In a toy's leg module, a pinion on the drive shaft turns two crank gears, one on each side of it.

Datum: the shaft's axis and the module's middle plane.

1. Shaft: steel hexagon, 2.5 mm across flats. The finished module is slid onto it by a child.
2. Two crank gears: 28 teeth, module 0.8, profile shift -0.25, axes 16 mm away on opposite sides. Ratio 28:12. Each has a straight timing bar through its centre on both faces, with a tooth gap in line with each end.
3. Two plates carry the pinion. Their inner faces are at ±2.8 mm, and each has a round hole of 5.6 mm that begins there and ends beyond ±4.8 mm.
4. Torque: up to 45 N mm if the motor stalls, at about 90 rpm. No grease.
5. A child must be able to see how to set it against the two gears, from either face.
6. No side action in the mould.
7. Quantity: 200,000 a year.

The ratio gives 12 teeth of module 0.8. At stall the tooth force is 45 / 4.8 = 9.4 N, low enough for ABS with a 5.2 mm face. That face leaves 0.4 mm of end play between the plates. A profile shift of +0.25 fills out the tooth roots, which would be weakened by undercut at 12 teeth, and it matches the gears' -0.25.

A hub of 5.4 mm on each side runs directly in the plates with 0.2 mm of clearance, so no bushes are needed.

The hexagon bore is 2.6 mm across flats over the middle 5.6 mm: loose enough to slide on, close enough to drive. Toward both ends it widens, which guides the shaft in and lets the core pins draw.

Two opposite teeth carry sunk pointers, 0.3 mm deep, on both faces. They point at the two crank gears at once, so one straight line sets the module. The mould parts in the middle of the teeth.

The part in CadQuery (millimetres):

```python
"""Side pinion."""

import math
import cadquery as cq

PLAY = 0.2  # running clearance across a pivot, and a link's whole end play on it
END_PLAY = 0.4  # of a gear between two mouldings
HEX_PLAY = 0.1
DRAFT = 1
LEAD = 0.3  # lead-in chamfers
SEAT_L = 5.6  # length of a seat that has no draft
PLATE_IN = 2.8  # inner face of a plate
PLATE_FACE = 4.8  # top of the plate's rims
SIDE_M = 0.8
PINION_Z = 12
SIDE_SHIFT = 0.25  # profile shift, which keeps the pinion from undercut
SIDE_FACE = 2 * PLATE_IN - END_PLAY
HUB_D = 5.4
POINTER = (1.1, 2.1, 0.3)
PRESSURE = 20
BACKLASH = 0.2  # of a pair, in modules
SHAFT_AF = 2.5


def polar(r, degrees):
    return r * math.cos(math.radians(degrees)), r * math.sin(math.radians(degrees))


def toothed(module, teeth, start, end, shift=0):
    """Involute teeth with their share of the backlash; one tooth points along +x."""
    pitch = module * teeth / 2
    base = pitch * math.cos(math.radians(PRESSURE))
    tip, root = pitch + module * (1 + shift), pitch - module * (1.25 - shift)
    low = max(base, root)

    def involute(r):
        pressure = math.acos(base / r)
        return math.tan(pressure) - pressure

    def flank(r):
        thickness = module * (math.pi / 2 + 2 * shift * math.tan(math.radians(PRESSURE)) - BACKLASH / 2)
        return math.degrees(thickness / (2 * pitch) + involute(pitch) - involute(max(r, low)))

    step = 360 / teeth
    outline = cq.Workplane("XY", origin=(0, 0, start)).moveTo(*polar(root, -flank(root)))
    for k in range(teeth):
        mid = k * step
        outline = (
            outline.threePointArc(polar(pitch, mid - flank(pitch)), polar(tip, mid - flank(tip)))
            .threePointArc(polar(tip, mid), polar(tip, mid + flank(tip)))
            .threePointArc(polar(pitch, mid + flank(pitch)), polar(root, mid + flank(root)))
            .threePointArc(polar(root, mid + step / 2), polar(root, mid + step - flank(root)))
        )
    return outline.close().extrude(end - start)


def journal(d, end):
    """The part of a side gear that runs in a plate."""
    start = SIDE_FACE / 2
    tip = d / 2 - (end - start) * math.tan(math.radians(1.5 * DRAFT))
    return (
        cq.Workplane("XZ")
        .polyline([(0, start), (d / 2, start), (tip, end), (0, end)])
        .close()
        .revolve(360, (0, 0, 0), (0, 1, 0))
        .faces(">Z")
        .edges()
        .chamfer(PLAY)
    )


wide, long, deep = POINTER
hub = journal(HUB_D, PLATE_FACE)
pinion = (
    toothed(SIDE_M, PINION_Z, -SIDE_FACE / 2, SIDE_FACE / 2, SIDE_SHIFT)
    .union(hub)
    .union(hub.mirror("XY"))
)

flats = SHAFT_AF + HEX_PLAY
corners = flats / math.cos(math.radians(30))
seat = cq.Workplane("XY").polygon(6, corners).extrude(SEAT_L / 2, both=True)
pinion = pinion.cut(seat)

# the hexagon opens toward both mouths
mouth_l = PLATE_FACE - SEAT_L / 2
mouth_flats = flats + 2 * mouth_l * math.tan(math.radians(3 * DRAFT))
mouth_corners = mouth_flats / math.cos(math.radians(30))
mouth = (
    cq.Workplane("XY", origin=(0, 0, SEAT_L / 2))
    .polygon(6, corners)
    .workplane(offset=mouth_l)
    .polygon(6, mouth_corners)
    .loft(ruled=True)
)
pinion = pinion.cut(mouth).cut(mouth.mirror("XY"))

# timing pointers on two opposite teeth
foot = HUB_D / 2 + LEAD
pointers = (
    cq.Workplane("XY", origin=(0, 0, SIDE_FACE / 2))
    .polyline([(foot, -wide / 2), (foot + long, 0), (foot, wide / 2)])
    .close()
    .polyline([(-foot, wide / 2), (-foot - long, 0), (-foot, -wide / 2)])
    .close()
    .extrude(-deep)
)
pinion = pinion.cut(pointers).cut(pointers.mirror("XY"))

result = pinion
```
